This is the fixed foot of a welding robot that turns about a vertical axis. Datum: floor z = 0, axis x = y = 0, cables enter from −x. Sizes in mm.

- Floor: four M16 anchors on a 224 square, two 8 mm dowels at x 90, y ±129.
- Reducer above: face 150 across at z 178, with a recess 93 × 5 deep and nine M10 threads on 125, screwed from below. Its grease must stay in.
- Turning ring: starts at z 172, bore 156, outside 236. Its eight M10 screw heads, on 204, hang down to z 168. Its seal runs on the reducer and is 151.4 across at z 178.
- Cable sleeve: 50 outside, 46 bore, pressed in on the axis.
- Connector box: face x −182, four M5 at y ±86, z 40.5 and 150.5. An M5 earth screw in the same face, y 0, z 152.
- Stop pin: 20 across, at x −146, shoulder z 186; 9 kN sideways.
- Zero plate: face y −151, two M8 56 apart, two 4 mm dowels 28 apart, z 146.
- Bottom cover: 249 across, four M5 on 235.
- Loads: 1.15 kN m torque, 2.3 kN m tilting at the floor (1.5 kN m at the shoulder, and about 1.5 kN sideways 0.505 m up).
- 1,000 a year.

Nothing has to lift this part, so I choose cast iron and sand casting. One core forms both the column and the cable tunnel behind it.

The column is 240 mm outside and 220 mm inside, a 10 mm wall. Under the reducer the deck thickens, so the nine screws clamp 28 mm of iron. Each has to hold 1,150 / (9 × 0.0625) = 2.0 kN by friction. A spigot 4 mm high centres the reducer, with an O-ring groove round it. The neck is cast 148 mm across. Left raw, it would stand only 1.7 mm from the turning ring's seal, and the ring's screw heads would pass 1.3 mm above the column's top. A sand casting of this size can be out by as much, and they could rub. So the neck is milled to 146 mm and the column's top flat at z 165 from the neck out to 228 mm across, which leaves 2.7 and 3 mm, and 5 mm all round inside the ring. Where a casting comes out small, some raw skin may stay on these faces; it lies deeper than the cut, so it clears by more.

The foot is 284 mm square and 26 mm high; draft widens it to 290 mm along x at the middle, and takes its top down to 23 mm at the sides. Its underside is relieved by 6 mm between four corner pads, so it bears at the anchors. With the arm over a corner, tilting pulls on one anchor with 2,300 / 0.317 = 7.3 kN. The stop pin sits in a boss that grows out of the tunnel roof, which carries its side load into the column.

The part in CadQuery (millimetres):

```python
"""Base."""

import math
import cadquery as cq


class Holes:
    """Round features made from one side, such as "+Z". Spots are in the other two axes; mouth and floor lie along the side's axis."""

    def __init__(
        self,
        name,
        how,  # drill, tap, ream, spot (flat floor), mill or fit (finished to size)
        side,
        spots,
        d,
        mouth,
        floor,
        through=False,
        lead=0,  # chamfer at the mouth
        island=0,  # diameter of a spigot left standing
    ):
        self.name, self.how, self.side, self.spots = name, how, side, spots
        self.d, self.mouth, self.floor = d, mouth, floor
        self.through, self.lead, self.island = through, lead, island


class Flat:
    """A face milled to level between two corners, out of the stock that stands above it."""

    def __init__(self, name, side, low, high, level, stock=6):
        self.name, self.side = name, side
        self.low, self.high = low, high
        self.level, self.stock = level, stock


def ring(circle, count, start=0, centre=(0, 0)):
    """Spots evenly spaced on a bolt circle."""
    return [polar(circle / 2, start + 360 * k / count, centre) for k in range(count)]


def polar(radius, angle, centre=(0, 0)):
    return centre[0] + radius * math.cos(math.radians(angle)), centre[1] + radius * math.sin(math.radians(angle))


def grid(across, along, centre=(0, 0)):
    """The four corners of a rectangle, in order round it."""
    return [(centre[0] + i * across / 2, centre[1] + j * along / 2) for i, j in ((-1, -1), (1, -1), (1, 1), (-1, 1))]


AXIS = [(0, 0)]
PITCH = {3: 0.5, 4: 0.7, 5: 0.8, 6: 1, 8: 1.25, 10: 1.5, 12: 1.75}
TAP_RUN_OUT = 2.5  # pitches of drilled hole under a blind thread
DRAFT = 1.2
STOCK = 3  # on cast faces that are machined
FACE_GROOVE = 2.3
PRINT = 30  # how far cores reach into the sand
PIN_D = 20
PIN_SHANK = 27
FOOT, FOOT_CORNER, FOOT_HIGH, FOOT_PAD, FOOT_RELIEF = 284, 30, 26, 62, 6
ANCHOR_SQUARE = 224
COLUMN_D, COLUMN_TOP = 240, 165
COLUMN_BORE, DECK_Z, NECK_D, NECK_TOP, SPIGOT_D, SPIGOT_TOP = 220, 148, 148, 178, 93, 182
TUNNEL_HALF, TUNNEL_WALL, TUNNEL_END = 74, 9, -166
TUNNEL_CEILING = DECK_Z - 6
BOX_HALF = 118
BOX_FRONT = -182
BOX_LOW = 7
BOX_TOP = 184
SIDE_BOSS_Y, SIDE_BOSS_HALF, SIDE_BOSS_LOW, SIDE_SCREW_Z, SIDE_SCREW_SPAN = 151, 40, 129, 146, 56
BUFFER_1_RADIUS, BUFFER_1_Z, BUFFER_1_BOSS = 146, 186, 26  # the stop pin's distance from the axis, the height of its shoulder, and half the width of its boss
SLEEVE_1_D = 50
SLEEVE_1_BORE = 46
SLEEVE_1_LOW = 160
PANEL_Z = (BOX_LOW + BOX_TOP) / 2
BASE_SOLE = Flat("sole", "-Z", (-150, -150), (150, 150), 0)
BASE_RELIEFS = [
    Flat("relief across", "-Z", (FOOT_PAD - FOOT / 2, -150), (FOOT / 2 - FOOT_PAD, 150), FOOT_RELIEF),
    Flat("relief along", "-Z", (-150, FOOT_PAD - FOOT / 2), (150, FOOT / 2 - FOOT_PAD), FOOT_RELIEF),
]
BOX_FACE = Flat("box flange", "-X", (-BOX_HALF - 2, 0), (BOX_HALF + 2, BOX_TOP + 4), BOX_FRONT)
SIDE_FACES = [Flat("side boss", side, (-45, SIDE_BOSS_LOW - 3), (45, COLUMN_TOP), way * SIDE_BOSS_Y) for side, way in (("-Y", -1), ("+Y", 1))]
SIDE_TAPS = [Holes("zero plate threads", "tap", side, ring(SIDE_SCREW_SPAN, 2, 0, (0, SIDE_SCREW_Z)), 8, way * SIDE_BOSS_Y, way * (SIDE_BOSS_Y - 17)) for side, way in (("-Y", -1), ("+Y", 1))]
ZERO_1_DOWELS = Holes("zero plate dowel holes", "ream", "-Y", ring(28, 2, 0, (0, SIDE_SCREW_Z)), 4, -SIDE_BOSS_Y, 7 - SIDE_BOSS_Y)
SOLE_COVER_SEAT = Holes("sole cover seat", "mill", "-Z", AXIS, 250, 0, 10)
SOLE_COVER_TAPS = Holes("sole cover threads", "tap", "-Z", ring(235, 4, 45), 5, SOLE_COVER_SEAT.floor, SOLE_COVER_SEAT.floor + 11)
ANCHOR_SEATS = Holes("anchor seats", "spot", "+Z", grid(ANCHOR_SQUARE, ANCHOR_SQUARE), 32, FOOT_HIGH + 2, 21)
ANCHOR_HOLES = Holes("M16 anchor holes", "drill", "+Z", ANCHOR_SEATS.spots, 18, ANCHOR_SEATS.floor, 0, True)
FLOOR_DOWELS = Holes("floor dowel holes", "ream", "-Z", [(90, -129), (90, 129)], 8, 0, FOOT_HIGH, True)
BASE_CROWN = Holes("spigot face", "mill", "+Z", AXIS, NECK_D + 6, SPIGOT_TOP + 6, SPIGOT_TOP)
BASE_SEAT = Holes("reducer seat", "fit", "+Z", AXIS, NECK_D + 6, SPIGOT_TOP, NECK_TOP, lead=0.8, island=SPIGOT_D - 0.04)
BASE_GROOVE = Holes("O-ring groove", "mill", "+Z", AXIS, 107, NECK_TOP, NECK_TOP - FACE_GROOVE, island=99)
RING_ROOM = Holes("room for the turning ring", "mill", "+Z", AXIS, 228, NECK_TOP + 1, COLUMN_TOP, island=NECK_D - 2)  # keeps the cast neck off the ring's seal, and the column's top off its screw heads
SLEEVE_1_SEAT = Holes("sleeve seat", "fit", "+Z", AXIS, SLEEVE_1_D, SPIGOT_TOP, SLEEVE_1_LOW, lead=0.8)
BASE_CABLE_WAY = Holes("cable way", "mill", "+Z", AXIS, SLEEVE_1_BORE, SLEEVE_1_LOW, DECK_Z - 1, True)
CARRIER_1_SEATS = Holes("carrier screw seats", "spot", "-Z", ring(125, 9), 18, DECK_Z - 1, DECK_Z + 2)
CARRIER_1_HOLES = Holes("carrier screw holes", "drill", "+Z", CARRIER_1_SEATS.spots, 11, NECK_TOP, CARRIER_1_SEATS.floor, True)
BUFFER_1_SEAT = Holes("buffer seat", "spot", "+Z", [(-BUFFER_1_RADIUS, 0)], 30, BUFFER_1_Z + STOCK + 1, BUFFER_1_Z)
PIN_1_SEAT = Holes("stop pin seat", "ream", "+Z", BUFFER_1_SEAT.spots, PIN_D, BUFFER_1_Z, BUFFER_1_Z - PIN_SHANK - 1)
BOX_SCREWS = (172, 110)
BOX_TAPS = Holes("connector box threads", "tap", "-X", grid(*BOX_SCREWS, (0, PANEL_Z)), 5, BOX_FRONT, BOX_FRONT + 8.5)
EARTH_TAP = Holes("earth thread", "tap", "-X", [(0, 152)], 5, BOX_FRONT, BOX_FRONT + 11)


def way_of(side):
    return 1 if side[0] == "+" else -1


def point(side, spot, level):
    """A spot at a level along the side's axis, as x, y, z."""
    k = "XYZ".index(side[1])
    return (*spot[:k], level, *spot[k:])


def at(side, spot, level):
    """The place of a piece whose z points to that side."""
    x_dir = (0, 1, 0) if side[1] == "X" else (1, 0, 0)
    return cq.Location(cq.Plane(point(side, spot, level), x_dir, point(side, (0, 0), way_of(side))))


def outline(corners):
    """A sketch through corners (u, v), each rounded by its third number."""
    points = [c[:2] for c in corners]
    sketch = cq.Sketch().polygon(points + points[:1])
    for corner in corners:
        if len(corner) > 2 and corner[2]:
            nearest = cq.selectors.NearestToPointSelector((*corner[:2], 0))
            sketch = sketch.vertices(nearest).fillet(corner[2]).reset()
    return sketch


def oblong(low, high, radius=0):
    return [(low[0], low[1], radius), (high[0], low[1], radius), (high[0], high[1], radius), (low[0], high[1], radius)]


def turn_cast(profile):
    """Revolves a cast profile (diameter, height, blend radius)."""
    section = outline([(p[0] / 2, *p[1:]) for p in profile])
    return cq.Workplane("XZ").placeSketch(section).revolve(360, (0, 0, 0), (0, 1, 0))


def drawn(sketch, near, far, edge=0):
    """A sketch on the parting plane XZ, drawn out with draft to y = near and y = far, with its outer edges rounded."""
    section = cq.Workplane("XZ").placeSketch(sketch)
    part = section.extrude(-far, combine=False, taper=DRAFT)
    if near:
        part = part.union(section.extrude(-near, combine=False, taper=DRAFT))
    if edge:
        part = part.faces("<Y or >Y" if near else ">Y").edges().fillet(edge)
    return part


def hole_profile(holes):
    """The section of one hole, from its mouth at 0 downward."""
    depth, d, lead = abs(holes.mouth - holes.floor), holes.d, holes.lead
    if holes.island:
        spigot = [(holes.island, -depth), (holes.island, -lead)] if lead else [(holes.island, -depth)]
        return [(holes.island - 2 * lead, 0), (d, 0), (d, -depth), *spigot]
    mouth = [(0, 0), (d + 2 * lead, 0), (d, -lead)] if lead else [(0, 0), (d, 0)]
    if holes.how in ("tap", "ream") and not holes.through:
        core, beyond = pilot_hole(holes)
        return [*mouth, (d, -depth), (core, -depth), (core, -depth - beyond), (0, -depth - beyond - core / 2 * math.tan(math.radians(20)))]
    return [*mouth, (d, -depth), (0, -depth)]


def pilot_hole(holes):
    """The drill that goes before a tap or reamer, and how much deeper it goes."""
    return (holes.d - PITCH[holes.d], TAP_RUN_OUT * PITCH[holes.d]) if holes.how == "tap" else (holes.d - 0.2, 1)


def cored(holes):
    """The diameter to which a bore is cast."""
    return round(holes.d) - 2 * STOCK


def milled(flat):
    """The block that a milled face takes away."""
    start = cq.Vector(*point(flat.side, flat.low, flat.level))
    end = cq.Vector(*point(flat.side, flat.high, flat.level + way_of(flat.side) * (flat.stock + 0.5)))
    size = end - start
    return cq.Workplane("XY").box(abs(size.x), abs(size.y), abs(size.z)).translate((start + end) * 0.5).val()


def cut(body, *features):
    """Takes holes, seats and milled faces out of a body."""
    tools = []
    for feature in features:
        if isinstance(feature, Flat):
            tools.append(milled(feature))
        else:
            section = [(d / 2, height) for d, height in hole_profile(feature)]
            tool = cq.Workplane("XZ").polyline(section).close().revolve(360, (0, 0, 0), (0, 1, 0)).val()
            tools += [tool.moved(at(feature.side, spot, feature.mouth)) for spot in feature.spots]
    return body.cut(cq.Workplane("XY").newObject(tools))


def base_foot():
    half, middle = FOOT / 2, FOOT / 2 * (1 + math.tan(math.radians(DRAFT)))
    plan = outline([(middle, 0), (half, half, FOOT_CORNER), (-half, half, FOOT_CORNER), (-middle, 0)])
    return (
        cq.Workplane("XY", origin=(0, 0, -10))
        .placeSketch(plan)
        .extrude(50)
        .intersect(drawn(outline(oblong((-FOOT, -5.5), (FOOT, FOOT_HIGH))), 0, 150))
        .faces(">Z")
        .edges("not <Y")
        .fillet(4)
        .mirror("XZ", union=True)
    )


def cable_tunnel():
    """The tunnel behind the column, with the flange that takes the connector box."""
    tunnel = drawn(outline(oblong((BOX_FRONT + 1, BOX_LOW + 11), (-60, COLUMN_TOP - 2), 10)), 0, TUNNEL_HALF, 8)
    flange = drawn(outline(oblong((BOX_FRONT - 5.5, BOX_LOW), (TUNNEL_END, BOX_TOP + 2), 5)), 0, BOX_HALF, 2)
    # where the tunnel meets the back of the flange
    joint = cq.selectors.BoxSelector(
        (TUNNEL_END - 4, -1, BOX_LOW + 8), (TUNNEL_END + 4, TUNNEL_HALF + 4, COLUMN_TOP + 3), boundingbox=True
    )
    return tunnel.union(flange).edges(joint).fillet(5).mirror("XZ", union=True)


def base_casting():
    body = turn_cast([(0, 10), (COLUMN_D + 22, 10), (COLUMN_D + 22, 21), (COLUMN_D, 28, 6), (COLUMN_D, COLUMN_TOP, 3), (NECK_D, COLUMN_TOP + 3, 3), (NECK_D, SPIGOT_TOP + 2), (0, SPIGOT_TOP + 6)])

    # side bosses, blended into the column
    bosses = drawn(outline(oblong((-SIDE_BOSS_HALF - 3, SIDE_BOSS_LOW - 3), (SIDE_BOSS_HALF + 3, COLUMN_TOP - 1), 7)), -SIDE_BOSS_Y - STOCK, SIDE_BOSS_Y + STOCK)
    body = body.union(bosses).edges().filter(lambda e: 100 < abs(e.Center().y) < COLUMN_D / 2).fillet(4)

    # cable tunnel, blended into the column along its upright corners
    corner_x = -math.sqrt((COLUMN_D / 2) ** 2 - TUNNEL_HALF**2)
    upright = cq.selectors.BoxSelector((corner_x - 4, -TUNNEL_HALF - 4, 40), (corner_x + 4, TUNNEL_HALF + 4, DECK_Z))
    body = body.union(cable_tunnel()).edges(upright).fillet(4)

    buffer_boss = drawn(outline(oblong((TUNNEL_END - 6, DECK_Z + 4), (19 - BUFFER_1_RADIUS, BUFFER_1_Z + 2), 4)), -BUFFER_1_BOSS, BUFFER_1_BOSS, 3)
    return body.union(buffer_boss).union(base_foot())


def base_core():
    """Column and cable tunnel"""
    bore = cored(BASE_CABLE_WAY)
    column = turn_cast([(0, -PRINT - 10), (COLUMN_BORE, -PRINT), (COLUMN_BORE, DECK_Z, 14), (bore, DECK_Z, 3), (bore, SPIGOT_TOP + PRINT), (0, SPIGOT_TOP + PRINT + 3)])
    tunnel = drawn(outline(oblong((BOX_FRONT - PRINT - 10, FOOT_HIGH), (-40, TUNNEL_CEILING), 12)), TUNNEL_WALL - TUNNEL_HALF, TUNNEL_HALF - TUNNEL_WALL, 8)
    return column.union(tunnel)


result = cut(
    base_casting().cut(base_core()),
    BASE_SOLE, *BASE_RELIEFS, SOLE_COVER_SEAT, SOLE_COVER_TAPS, FLOOR_DOWELS, CARRIER_1_SEATS,
    BASE_CROWN, BASE_SEAT, BASE_GROOVE, RING_ROOM, SLEEVE_1_SEAT, BASE_CABLE_WAY, CARRIER_1_HOLES, ANCHOR_SEATS, ANCHOR_HOLES, BUFFER_1_SEAT, PIN_1_SEAT,
    BOX_FACE, BOX_TAPS, EARTH_TAP, *SIDE_FACES, *SIDE_TAPS, ZERO_1_DOWELS,
)
```
